At each end of a servo rotor a piece must close in the ends of the magnets, and give up metal when the rotor is balanced for 4,500 rpm. It sits on a shaft seat of 31.96 mm, against a core whose magnets reach from 23 to 27.4 mm from the axis with alternating poles; the front one also meets a shaft shoulder of 37 mm, 5 mm before the core, with a hollow corner of 0.4 mm radius. The finished rotor passes a 56.6 mm hole, and 6,000 pieces are needed a year.

Magnetic steel here would short the field from pole to pole across the magnets' ends, so the ring is of austenitic stainless steel. It is a plain round shape, turned from hollow bar, parted off and faced.

The bore is 32, which leaves 0.02 all round for adhesive. The outside is 54: it covers the magnets' ends to within 0.4 mm of their backs, and passes the 56.6 hole with 1.3 to spare all round. At 5 mm thick, it fills the space between shoulder and core and has metal for balancing cuts in its outer face, and on the front ring everything outside the 37 shoulder stays within reach. A 0.6 chamfer on the leading end of the bore clears the shoulder's 0.4 corner and starts the ring on its seat. The same ring serves both ends.

The part in OpenSCAD (millimetres):

```openscad
// Balance ring. Its chamfered face goes onto the shaft first; balancing cuts go into the outer face.

$fn = 96;

CORE_BORE = 32;
BALANCE_ID = CORE_BORE;
BALANCE_OD = 54;
BALANCE_T = 5;

// Corners as [diameter, z]
BALANCE_OUTSIDE = [[BALANCE_OD - 1, BALANCE_T], [BALANCE_OD, BALANCE_T - 0.5], [BALANCE_OD, 0]];
BALANCE_BORE = [[BALANCE_ID, 0], [BALANCE_ID, BALANCE_T - 0.6], [BALANCE_ID + 1.2, BALANCE_T]];

// Half the section of a round piece.
module section(points) {
    polygon([for (p = points) [p[0] / 2, p[1]]]);
}

rotate_extrude()
    section(concat(BALANCE_OUTSIDE, BALANCE_BORE));
```
